Each battery box needs two of these, 20,000 a year: one meets a cell's plus cap, the other carries a soldered spring for a minus end.

Heights are from the box's underside; depths are from the middle of the plastic partition that holds the piece. The partition is 14 mm high, 1.2 mm thick at the top and 1.47 mm at the floor, which lies at 1.3 with a 0.7 mm corner radius. On the cell's side is a ramped nub, 3 mm wide, from 3.8 to 5.3 high. Its flat ledge faces down, and it stands out to 1.15 mm. Side ribs are 11.6 mm apart at the top and 11.3 mm at the floor.

The cell is 18.4 mm across, with its axis at 10.6; its cap may be flush. On the other side the fuse's 0.64 mm wire is soldered to the plus piece, and two leads, 1.3 mm across their insulation, to the minus piece; other wires pass below 7 mm. Current peaks at 4.2 A. The piece must stay in when the cells come out.

A strip folded over the partition holds itself and carries current from one side to the other. I stamp it from 0.3 mm brass, which conducts, springs and solders well, and nickel plate it against tarnish. At 11 mm wide it fits between the ribs.

The legs are 1.5 mm apart inside, just over the partition's thickest part. The cell-side leg reaches down to 2.2 mm, clear of the floor's corner radius. Its 3.6 x 2.4 mm window snaps over the nub, and the window's lower edge catches under the ledge if the piece is pulled up. The current goes up from the cell's axis and over the fold, so it never passes the window; it has the full 11 x 0.3 = 3.3 mm2 of brass, plenty for 4.2 A.

The nub stands 0.1 mm ahead of the strip and would hold off a flat cell. So a pip is embossed on the cell's axis, 3 mm across and 0.5 mm high, 0.4 mm ahead of the nub.

The outer leg stops at 8 mm, above the passing wires, and has a 1.5 mm hole for the soldered ones; the minus piece's two leads are stripped and twisted together to go in.

The model, in build123d:

```python
"""End contact."""

from build123d import *

ON_BASE = (Align.CENTER, Align.CENTER, Align.MIN)
box_wall = 1.3
cell_d = 18.4
cell_z = box_wall + 0.1 + cell_d / 2
contact_t, contact_gap, contact_r, contact_w, contact_top = 0.3, 1.5, 0.4, 11, 14.1
contact_foot, contact_z, contact_hole, contact_hole_z = 2.2, 8, 1.5, 10  # the ends of the inner and the outer leg, and the solder hole
contact_face = contact_gap / 2 + contact_t
latch_z = 3.8
latch_window = (3.6, 2.4)
latch_sill = latch_z - 0.1
pip_d, pip_h = 3, 0.5  # a pip on each cell's axis stands ahead of the nub, and reaches a flat-top cell's cap
width = contact_w
windows = [0]

height = contact_top - contact_foot
with BuildPart() as clip:
    with BuildSketch(Plane.YZ):
        with Locations((0, contact_foot)):
            RectangleRounded(2 * contact_face, 2 * (height + contact_t), contact_r + contact_t)
            RectangleRounded(contact_gap, 2 * height, contact_r, mode=Mode.SUBTRACT)
        split(bisect_by=Plane.XZ.offset(-contact_foot), keep=Keep.BOTTOM)
        Rectangle(2 * contact_face, contact_z, align=(Align.MAX, Align.MIN), mode=Mode.SUBTRACT)
    extrude(amount=width / 2, both=True)
    with Locations(Plane.XZ.offset(contact_face)), Locations((0, contact_hole_z)):
        Cylinder(contact_hole / 2, 3 * contact_t, mode=Mode.SUBTRACT)
    with BuildSketch(Plane.XZ):
        with Locations([(x, latch_sill + latch_window[1] / 2) for x in windows]):
            RectangleRounded(*latch_window, 0.2)
    extrude(amount=-2 * contact_face, mode=Mode.SUBTRACT)
    for y, mode in ((contact_face, Mode.ADD), (contact_face - contact_t, Mode.SUBTRACT)):
        with Locations([Plane((x, y, cell_z), z_dir=(0, 1, 0)) for x in windows]):
            Cone(pip_d / 2 + pip_h, pip_d / 2, pip_h, align=ON_BASE, mode=mode)

result = clip.part
```
